Two long members, left and right, carry the conveyor decks of a hanging pallet carrier. Design one that serves on both sides.

- Datum: the member's mid-length, at its top face.
- It fits between two end plates whose faces are 2,862 mm apart.
- Decks rest on pads on top, at 85 and 1,375 mm either way from the datum, with their screws 79 mm inward of the member's middle line. While pallets roll off, an inner point brings up to 3.9 kN and an outer one 4.2 kN.
- Cross members meet it at the datum and 1,190 mm either way. The middle one hangs from above, but the member must survive without that help.
- On the left, cable trunking runs along the outer face, its fixings 98 mm below the top, at 105, 705 and 1,305 mm either way.
- Room: 145 mm deep, 80 mm wide.
- 120 a year, painted.

The severe case is the middle support missing. Two deck points then put 7.8 kN near mid-span: 7.8 x 2.86 / 4 = 5.6 kNm. A 120 x 60 x 4 tube, standing upright, takes this at about 140 MPa and sags about 7 mm. Laid flat it would be a third weaker for the same weight. S355 leaves a good margin.

A closed tube also resists the twist from decks that rest beside its middle, and its flat sides let the cross members butt against it with straight cuts.

Making it is one saw cut at each end and six M4 threads in one side wall for the trunking. They sit 22 mm above the underside, on the flat and clear of the rounded corner. On the right-hand member they face inward and stay unused. That costs six holes but keeps a single part.

The part in build123d (millimetres):

```python
"""Base tube.

The origin is at mid-length in the middle of the section, 60 below the brief's datum; x points right, y along the tube, z up.
"""

from build123d import *

X, Y, Z = Vector(1, 0, 0), Vector(0, 1, 0), Vector(0, 0, 1)
ON_BASE = (Align.CENTER, Align.CENTER, Align.MIN)
PLATE = 12
FRAME_Y = 1495
POST = (80, 80, 4)
FACE = POST[1] / 2
SPAN = 2 * (FRAME_Y - FACE - 2 * PLATE)
BASE = (60, 120, 4)
BASE_Z = 378
BASE_DUCT_Z, BASE_DUCT_LENGTH, BASE_DUCT_SCREWS = 340, 1410, (-600, 0, 600)


def facing(x, y, z, way=Z):
    """The plane at a point that looks along one of the axes."""
    return Plane((x, y, z), x_dir=Y if way.X else X, z_dir=way)


def hollow_section(plane, width, height, wall):
    with BuildSketch(plane) as sketch:
        RectangleRounded(width, height, 2 * wall)
        RectangleRounded(width - 2 * wall, height - 2 * wall, wall, mode=Mode.SUBTRACT)
    return sketch.sketch


def drill(diameter, depth, way, *places):
    """Holes in the piece that is being built."""
    with Locations(*[facing(*place, way) for place in places]):
        Cylinder(diameter / 2, depth, align=ON_BASE, mode=Mode.SUBTRACT)


def pair(pitch):
    return (-pitch / 2, pitch / 2)


with BuildPart() as tube:
    extrude(hollow_section(Plane.XZ, *BASE), SPAN / 2, both=True)
    drill(4, BASE[2], X, *[(-BASE[0] / 2, middle + y, BASE_DUCT_Z - BASE_Z) for middle in pair(BASE_DUCT_LENGTH) for y in BASE_DUCT_SCREWS])

result = tube.part
```
